The base plate bolts a wafer pre-aligner to its host's table and carries all its modules. The unit weighs an estimated 13 kg and may weigh 15. Nothing may project below the underside. Positions are x/y in mm from the underside's middle, y rearward.

- Host: M6 at ±105/±150; M5 jacking screws at ±110/±143.5 and ±98.5/±155.
- Corner posts, screwed from below: M5 at ±102/±137 and ±92/±147.
- Covers close on its edges, 230x320.
- Slide: M4 at 10/-91, -35.5/-91, -29.5/-59, -29.5/-11; from below at 97.5/-31, 97.5/110.
- Connector pan: opening 125x70 about -27.5/97.5, M4 on 109x80.
- Fan, 40 square, 13.2 thick with guards: at -29.5/24.5, M3 on 32x32. A motor passes over it, 27.5 above the underside.
- M4: valves -16/150, -66/150; cover rails 106/±60, -106/60, -106/110; earth -62/28.
- M3: cover block 50/151; wiring -86/34, -74/34, 20/39, -60/12, 0/12, 22/13, -88/-20.

We build 300 a year.

Every module is located by this plate, and the table lies flat under it. I mill it from 6061 plate and anodise it, with the seat round the earth thread masked: the oxide insulates, and the earth lug needs bare metal. At about 620 cm³ it weighs 1.7 kg; in steel it would weigh 4.9 kg and take the unit past 15 kg.

It is 10 mm thick. The posts' M5 heads, 5 mm high, lie in counterbores 6 mm deep, which leaves 4 mm of metal under each post. The two M4 heads from below also end 1 mm inside.

The window, the through holes and the counterbores are cut from the underside in one clamping, so the modules' places agree.

The fan stands in a pocket 42 mm square and 5 mm deep over a 39 mm opening. Its screw heads, 3 mm high, then end at 5 + 13.2 + 3 = 21.2 mm, 6.3 mm below the passing motor. On the upper face they would have 1.3 mm.

The threads for wiring, cover block and earth are blind and leave the underside closed.

CAD program (build123d, mm):

```python
"""Base plate."""

from build123d import *

UP, DOWN, RIGHT, LEFT, REAR, FRONT = (0, 0, 1), (0, 0, -1), (1, 0, 0), (-1, 0, 0), (0, 1, 0), (0, -1, 0)
SIDES = (1, -1)
CORNERS = ((1, 1), (-1, 1), (-1, -1), (1, -1))


def span(size, middle=0):
    return middle - size / 2, middle + size / 2


def four(width, length, u=0, v=0):
    return [(u + a * width / 2, v + b * length / 2) for a, b in CORNERS]


def on_z(z, points):
    return [(x, y, z) for x, y in points]


PITCH = {2: 0.4, 2.5: 0.45, 3: 0.5, 4: 0.7, 5: 0.8}
CLEAR = {2: 2.4, 2.5: 2.9, 3: 3.4, 4: 4.5, 5: 5.5, 6: 6.6}
COUNTERBORE = {2.5: 5.5, 3: 6.5, 4: 8, 5: 10}
MILLED_R = 4.5  # inside corners, for a cutter of 8
BASE_W, BASE_L, BASE_T, BASE_CORNER = 230, 320, 10, 3
HALF_W, HALF_L = BASE_W / 2, BASE_L / 2
MOUNT_HOLES = four(210, 300)  # four M6 bolts into the host
JACK_HOLES = four(220, 287) + four(197, 310)  # M5, for levelling
POST_X = 97
POST_Y = 142
POST_STEP, POST_BORE, POST_SEAT = 5, 12, 6
POST_HOLES = [(a * (POST_X + s * POST_STEP), b * (POST_Y - s * POST_STEP)) for a, b in CORNERS for s in SIDES]
REAR_SCREW_X = 50
ANGLE_HOLE = 9
ANGLE_X, ANGLE_Y = HALF_W - ANGLE_HOLE, HALF_L - ANGLE_HOLE
RIGHT_RAIL_Y, LEFT_RAIL_Y = (-60, 60), (60, 110)
CHUCK_Y = -64.5
PAN_AT = (-27.5, 97.5)
PAN_WINDOW = (125, 70)
PAN_WINDOW_R = 6
PAN_SCREWS = four(109, 80, *PAN_AT)
FAN_AT = (-29.5, 24.5)
FAN_W = 40
FAN_PITCH = 32
FAN_OPENING = 39
FAN_SEAT, FAN_POCKET = 5, FAN_W + 2
FAN_SCREWS = four(FAN_PITCH, FAN_PITCH, *FAN_AT)
STAGE_SCREWS = [(10, -91), (-35.5, -91), (-29.5, -59), (-29.5, -11)]
STAGE_T = 8
STAGE_Z = BASE_T + STAGE_T
WALL_X, WALL_T, WALL_TOP = 50, 12, 134
WALL_BACK = WALL_X + WALL_T
FLAG_Y = (-6, 26)
LIMIT_AT = 1
HOME_X = 36
HOME_Y = CHUCK_Y + FLAG_Y[0] + LIMIT_AT
LIFT_BOTTOM = 58
BRIDGE_T = 12
BRIDGE_STEP = 2
BRIDGE_Y = (30, 100)
FRAME_Z = WALL_TOP + BRIDGE_T
FRAME_W = 48
SPINE_Y = (62, 80)
BOARD_POSTS = [(97.5, -31), (97.5, 110)]
BOARD_POST_BORE = 10
BOARD_POST_SEAT = 5
CONTROLLER_PLUGS = {"interface": (30, 194), "CCD": (-30, 194), "lamp": (30, 268)}
VALVE_FEET = [(x, 150) for x in (-16, -66)]
BASE_STUD = (-62, 28)
CLIP_EYE, CLIP_REACH, CLIP_T = 3.2, 9, 1
CLIP_AXIS = CLIP_T + CLIP_EYE / 2
FAN_LEAD, HOME_LEAD = (FAN_AT[0] + FAN_W / 2, 30, BASE_T + CLIP_AXIS), (HOME_X + 5, HOME_Y + 3.5, STAGE_Z + CLIP_AXIS)  # where these two units' own leads leave them
CLIPS = {
    "fan": ((20, FAN_LEAD[1] + CLIP_REACH, BASE_T), UP, RIGHT),
    "left trunk": ((-60, 12, BASE_T), UP, RIGHT),
    "middle trunk": ((0, 12, BASE_T), UP, RIGHT),
    "right trunk": ((22, 13, BASE_T), UP, LEFT),
    "home": ((HOME_LEAD[0] - CLIP_REACH, -52, STAGE_Z), UP, REAR),
}
MOUNT_TAPPED = 6.5
UNDER_BRIDGE = WALL_TOP - BRIDGE_STEP
TIE_MOUNTS = {
    "trunk": ((-88, -20, BASE_T), UP, REAR),
    "home": ((76, -44, STAGE_Z), UP, FRONT),
    "fan": ((78, 14, STAGE_Z), UP, FRONT),
    "supply": ((52, 87, STAGE_Z), UP, RIGHT),
    "signals": ((52, 107, STAGE_Z), UP, RIGHT),
    "wall": ((WALL_BACK, 10, 65), RIGHT, UP),
    "reeds": ((-99, -82, LIFT_BOTTOM), DOWN, REAR),
    "valves": ((-4, 92, UNDER_BRIDGE), DOWN, RIGHT),
    "manifold": ((42, 92, UNDER_BRIDGE), DOWN, RIGHT),
    "earth": ((6, BRIDGE_Y[1], (UNDER_BRIDGE + FRAME_Z) / 2), REAR, UP),
    "link": ((CONTROLLER_PLUGS["interface"][0], BRIDGE_Y[1], (UNDER_BRIDGE + FRAME_Z) / 2), REAR, UP),
    "CCD": ((-FRAME_W / 2, sum(SPINE_Y) / 2, 172), LEFT, REAR),
}
TIE_LEG_X = (-92, -68)
TIE_FOOT_Y = (28, 46)
TIE_BRACKET_SCREWS = [(x, TIE_FOOT_Y[0] + 6) for x in span(12, sum(TIE_LEG_X) / 2)]


def screws_of(table, *names):
    return [table[name][0] for name in names]


def seat(at, out, x_dir=None):
    """The place of a part whose own z axis points along out."""
    return Plane(origin=at, z_dir=out, x_dir=x_dir).location


def boss(points, along, d, length, mode=Mode.ADD):
    with Locations(*[seat(p, along) for p in points]):
        Cylinder(d / 2, length, align=(Align.CENTER, Align.CENTER, Align.MIN), mode=mode)


def bore(points, along, d, depth):
    """Through holes, or flat-bottomed ones."""
    boss(points, along, d, depth, Mode.SUBTRACT)


def drill(points, along, d, depth):
    """Blind holes that end in the drill's point."""
    bore(points, along, d, depth)
    with Locations(*[seat(Vector(p) + Vector(along) * depth, along) for p in points]):
        Cone(d / 2, 0, 0.3 * d, align=(Align.CENTER, Align.CENTER, Align.MIN), mode=Mode.SUBTRACT)


def tap(points, along, d, depth):
    """Blind tapped holes: the core hole runs three pitches past the thread."""
    drill(points, along, d - PITCH[d], depth + 3 * PITCH[d])
    bore(points, along, d, depth)


def counterbore(points, along, screw, depth, through, d=None):
    bore(points, along, CLEAR[screw], through)
    bore(points, along, d or COUNTERBORE[screw], depth)


def prism(section, axis, limits, mode=Mode.ADD):
    """Extrudes a section between two coordinates. It is drawn in y, z for "X"; x, z for "Y"; x, y for "Z"."""
    low, high = sorted(limits)
    plane = {"X": Plane.YZ.offset(low), "Y": Plane.XZ.offset(-high), "Z": Plane.XY.offset(low)}[axis]
    extrude(plane * section, amount=high - low, dir=plane.z_dir, mode=mode)


def rectangle(u, v, radius=0, corner=0):
    with BuildSketch() as section:
        with Locations((sum(u) / 2, sum(v) / 2)):
            Rectangle(abs(u[1] - u[0]), abs(v[1] - v[0]))
        if radius:
            fillet(section.vertices(), radius)
        if corner:
            chamfer(section.vertices(), corner)
    return section.sketch


COVER_RAIL_SCREWS = [(ANGLE_X, y) for y in RIGHT_RAIL_Y] + [(-ANGLE_X, y) for y in LEFT_RAIL_Y]
BASE_BLOCK_SCREW = (REAR_SCREW_X, ANGLE_Y)

with BuildPart() as plate:
    prism(rectangle(span(BASE_W), span(BASE_L), corner=BASE_CORNER), "Z", (0, BASE_T))
    prism(rectangle(span(PAN_WINDOW[0], PAN_AT[0]), span(PAN_WINDOW[1], PAN_AT[1]), radius=PAN_WINDOW_R), "Z", (0, BASE_T), Mode.SUBTRACT)
    bore(on_z(0, [FAN_AT]), UP, FAN_OPENING, BASE_T)
    prism(rectangle(span(FAN_POCKET, FAN_AT[0]), span(FAN_POCKET, FAN_AT[1]), radius=MILLED_R), "Z", (FAN_SEAT, BASE_T), Mode.SUBTRACT)
    bore(on_z(0, MOUNT_HOLES), UP, CLEAR[6], BASE_T)
    bore(on_z(0, JACK_HOLES), UP, 5, BASE_T)
    bore(on_z(0, STAGE_SCREWS + PAN_SCREWS + VALVE_FEET + COVER_RAIL_SCREWS), UP, 4, BASE_T)
    bore(on_z(0, FAN_SCREWS), UP, 3, BASE_T)
    counterbore(on_z(0, POST_HOLES), UP, 5, POST_SEAT, BASE_T, d=POST_BORE)
    counterbore(on_z(0, BOARD_POSTS), UP, 4, BOARD_POST_SEAT, BASE_T, d=BOARD_POST_BORE)
    holders = screws_of(CLIPS, "fan", "left trunk", "middle trunk", "right trunk") + screws_of(TIE_MOUNTS, "trunk")
    tap(on_z(BASE_T, [BASE_BLOCK_SCREW, *TIE_BRACKET_SCREWS]) + holders, DOWN, 3, MOUNT_TAPPED)  # for the rear cover's block and what holds the wiring
    tap(on_z(BASE_T, [BASE_STUD]), DOWN, 4, 5)  # earth stud

result = plate.part
```
